- Top frame of a debris basket that is lifted out of a pool robot by a swinging handle.
- Datum: basket's upright axis; z from the pool floor on which the robot stands.
- Cage below: four posts, tops z 194, at x ±50, y ±86, with holes for 3.5 mm screws.
- Filter panels: 3 thick, tops z 193.8, outer faces at x ±57 and y ±93.
- Lid tray above: flat face at z 210.3. A sponge under the basket presses this part against it with 50 N.
- Handle: turns on the line y 0, z 196.3. Its 4.5 mm pegs end at x ±57.5 in barbs of 3.4 mm radius, 1.5 long. It is 79 mm high and 19 wide, and folds flat to either side, below the lid.
- Guides round the basket leave 122 x 194.
- Load: 45 N on the handle, basket full of water and debris.
- Debris is tipped out through the top.
- Yearly need: 40,000, in chlorinated water.

Two forces meet here: 50 N down from the lid and 45 N up from the handle. A 2.5 mm flange lies on the cage's posts and is screwed to them. From it a wall about 2 mm thick rises to z 210.3, where it meets the lid's tray. The wall cuts across the corners, which leaves room for the screw heads outside it and a wide opening for tipping out.

The handle's pegs sit in seats that are open below, so they push in from below without a separate pin. The panels' top edges then close the seats. Each peg pulls with 22.5 N against the seat's roof. A loaded handle also sags and draws its legs inward, so the seats widen at their outer ends and hold the barbs.

Four small hooks inside the short sides carry the folded handle below the lid.

Short skirts under the flange, inside and outside, hold the panels' top edges. PP moulds all this cheaply and withstands pool water.

The part in CadQuery (millimetres):

```python
"""Basket rim."""

import math
import cadquery as cq

WALL = 2.5
CLEAR = {2.9: 3.2, 3.5: 3.8, 4.2: 4.5}
LEFT, RIGHT = 1, -1
SIDES = (RIGHT, LEFT)
TRAY_Z = 210.3
BASKET_L = 60
BASKET_W = 96
RIM_Z = 194
RIM_TOP = TRAY_Z
CORNER_R = 10
CAGE_POST = (BASKET_L - CORNER_R, BASKET_W - CORNER_R)
HANDLE_Z, HANDLE_REACH, HANDLE_W, HANDLE_PEG, HANDLE_RESTS = RIM_Z + 2.3, 79, 19, 4.5, (-25, 25)
PEG_END, PEG_BARB_X, PEG_BARB_R = 57.5, 56, 3.4  # a barb on each peg keeps the loaded handle from drawing it out of the rim


def tan(degrees):
    return math.tan(math.radians(degrees))


def rect(x0, x1, y0, y1, r=0):
    return [(x0, y0, r), (x1, y0, r), (x1, y1, r), (x0, y1, r)]


def centred(a, b, r=0):
    return rect(-a, a, -b, b, r)


def outline(plan, corners, inset=0):
    """A closed line through corners (x, y, radius), counterclockwise on the workplane, moved in by inset."""
    points, ends = [cq.Vector(c[0], c[1], 0) for c in corners], []
    for k, p in enumerate(points):
        a, b = (p - points[k - 1]).normalized(), (points[(k + 1) % len(points)] - p).normalized()
        turn = math.atan2(a.cross(b).z, a.dot(b))
        p = p + cq.Vector(0, 0, 1).cross(a + b) * (inset / (1 + a.dot(b)))
        r = corners[k][2] - inset if any(corners[k][2:]) else 0
        reach = r * math.tan(abs(turn) / 2)
        ends.append((p - a * reach, p + (b - a).normalized() * (r * (1 / math.cos(turn / 2) - 1)), p + b * reach, r))
    line = plan.moveTo(ends[0][0].x, ends[0][0].y)
    for k, (start, middle, end, r) in enumerate(ends):
        if k:
            line = line.lineTo(start.x, start.y)
        if r:
            line = line.threePointArc((middle.x, middle.y), (end.x, end.y))
    return line.close()


def pad(corners, z0, z1, draft=1, inset=0):
    """The outline at z0, carried to z1 and narrowing by the draft on the way (a negative draft widens it)."""
    base = outline(cq.Workplane("XY", origin=(0, 0, z0)), corners, inset)
    if not draft:
        return base.extrude(z1 - z0)
    return outline(base.workplane(offset=z1 - z0), corners, inset + abs(z1 - z0) * tan(draft)).loft(ruled=True)


def across(corners, x0, x1):
    """An outline in y and z, carried from x0 to x1."""
    return outline(cq.Workplane("YZ", origin=(x0, 0, 0)), corners).extrude(x1 - x0)


BASKET_PLAN = centred(BASKET_L, BASKET_W, CORNER_R)
CAGE_POSTS = [(a * CAGE_POST[0], b * CAGE_POST[1]) for a in SIDES for b in SIDES]
RIM_PLAN = [(a * x, b * y, 4) for a, b, turn in ((1, 1, 1), (-1, 1, -1), (-1, -1, 1), (1, -1, -1)) for x, y in ((BASKET_L - 6, 75), (39, BASKET_W - 6))[::turn]]


def band(inset, width, z0, z1):
    """A wall that follows the basket's outline."""
    return pad(BASKET_PLAN, z0, z1, 0, inset).cut(pad(BASKET_PLAN, z0, z1, 0, inset + width))


def peg_seats():
    """Seats for the handle's pegs, wider round their barbs; open below, where the panels close them."""
    def seat(r, x0, x1):
        return across([(-r - 0.1, RIM_Z - 4), (r + 0.1, RIM_Z - 4), (r, HANDLE_Z + r, r - 0.1), (-r, HANDLE_Z + r, r - 0.1)], x0, x1)

    end = PEG_END + 0.5
    seats = seat(HANDLE_PEG / 2 + 0.2, -end, end)
    for side in SIDES:
        seats = seats.union(seat(PEG_BARB_R + 0.2, side * (PEG_BARB_X - 0.4), side * end))
    return seats


REST_Z = HANDLE_Z - HANDLE_W / 2 + (HANDLE_REACH - 4) * tan(0.6)


def handle_rests():
    """Hooks on the rim's short sides, on which the folded handle lies."""
    y, tip = BASKET_W - 7.4, HANDLE_REACH - 4

    def blade(z):
        return pad(rect(-1.3, 1.3, tip - 2, y + 2), REST_Z - 1.5, z, 0.6)

    hook = across([(y, RIM_TOP - 2), (y - 3, RIM_TOP - 3), (y - 4.5, REST_Z, 3), (tip, REST_Z), (tip, REST_Z - 2.5), (y - 0.8, REST_Z - 5, 4)], -3, 3)
    hook = hook.intersect(blade(RIM_TOP).union(blade(REST_Z - 6)))
    return [hook.rotate((0, 0, 0), (0, 0, 1), angle).translate((x, 0, 0)) for x in HANDLE_RESTS for angle in (0, 180)]


rim = (
    pad(BASKET_PLAN, RIM_Z, RIM_Z + WALL, 0)
    .union(pad(RIM_PLAN, RIM_Z + 1, RIM_TOP, 0.75, -0.3))
    .union(pad(RIM_PLAN, RIM_Z + 1, RIM_Z - 3, 0, 0.3))
    .union(band(0, 2.8, RIM_Z, RIM_Z - 3))
)
for x0, x1 in ((53, 60), (-60, -53)):
    boss = across([(-5.6, RIM_Z + 1), (5.6, RIM_Z + 1), (5.4, HANDLE_Z + 5.4, 5), (-5.4, HANDLE_Z + 5.4, 5)], x0, x1)
    rim = rim.union(boss.intersect(pad(BASKET_PLAN, RIM_Z, RIM_TOP, 1, 0.1)))

posts = cq.Workplane("XY", origin=(0, 0, RIM_Z)).pushPoints(CAGE_POSTS)
rim = (
    rim.cut(pad(RIM_PLAN, RIM_Z - 4, RIM_TOP + 1, -0.75, 2.1))
    .cut(posts.circle(15 / 2).extrude(-4))
    .cut(posts.circle(CLEAR[3.5] / 2).extrude(4))
    .cut(peg_seats())
)
for rest in handle_rests():
    rim = rim.union(rest)

result = rim
```
